Where the flat lead of a small servo leaves the case, it needs protection against sharp bends and hand tugs that would otherwise reach its solder joints. The lead is three 1.25 mm wires side by side, and it passes through a 1.1 mm end wall in an opening 5.1 mm wide and 2.6 mm high, whose upper edge belongs to a second case section that closes down on it; lead and opening share one centre line. Outside, no more than 4.5 mm may stand past the wall's face, inside there is 3 mm behind the wall, and 50,000 are needed a year.

The piece has to grip the lead, lock in the wall and bend with the wires, so it is a single moulding in soft TPE.

Its slot is 3.8 mm wide but only 1.1 mm high, against 1.25 mm wires. It is stretched over the lead and holds it by friction.

The neck is as wide as the opening and 2.8 mm high, so closing the case squeezes it by 0.2 mm and clamps the lead further. Behind the wall a flange of 6 x 3.6 mm and 0.8 mm thickness is too big for the opening and takes the tug. A step outside, 5.6 x 3.2 mm, stops it from sliding inward. A thin collar stands on that step, 0.5 mm off the wall.

Beyond it the sleeve tapers at 7 degrees, so it grows more flexible toward its end and spreads the bend. It ends 3.6 mm from the step's inner face, within the room given.

The model, in CadQuery:

```python
"""Strain relief. Origin: on the outer face of the case wall; the lead leaves toward -x."""

import cadquery as cq

WALL = 1.1
WIRE_D = 1.25
SLOT_W, SLOT_H = 3 * WIRE_D + 0.05, WIRE_D - 0.15  # it is stretched onto the lead and grips it
FLANGE_W, FLANGE_H, FLANGE_T, COLLAR_T = 6, 3.6, 1.2, 0.7  # the collar stands off the wall on a step
SLEEVE_W, SLEEVE_H, SLEEVE_L, SLEEVE_TAPER = 5.6, 3.2, 2.4, 7
NECK_W, NECK_H, NECK_SQUEEZE, INNER_FLANGE_T, RELIEF_PLAY = 5.1, 2.6, 0.2, 0.8, 0.05


def rounded_block(start, length, width, height, taper=0):
    """A block with rounded corners that runs toward -x from x = -start."""
    profile = cq.Sketch().rect(height, width).vertices().fillet(0.5)
    return cq.Workplane("ZY", origin=(-start, 0, 0)).placeSketch(profile).extrude(length, taper=taper)


neck_l = WALL + 2 * RELIEF_PLAY
relief = (
    rounded_block(0, FLANGE_T, SLEEVE_W, SLEEVE_H)
    .union(rounded_block(FLANGE_T, SLEEVE_L, SLEEVE_W, SLEEVE_H, SLEEVE_TAPER))
    .union(rounded_block(-neck_l, neck_l, NECK_W, NECK_H + NECK_SQUEEZE))
    .union(rounded_block(-neck_l - INNER_FLANGE_T, INNER_FLANGE_T, FLANGE_W, FLANGE_H))
    .faces("<X")
    .edges()
    .fillet(0.2)
)
collar = (
    rounded_block(FLANGE_T - COLLAR_T, COLLAR_T, FLANGE_W, FLANGE_H)
    .faces("<X or >X")
    .edges()
    .fillet(0.15)
)
slot = cq.Workplane("YZ").slot2D(SLOT_W, SLOT_H).extrude(FLANGE_T + SLEEVE_L, both=True)

result = relief.union(collar).cut(slot)
```
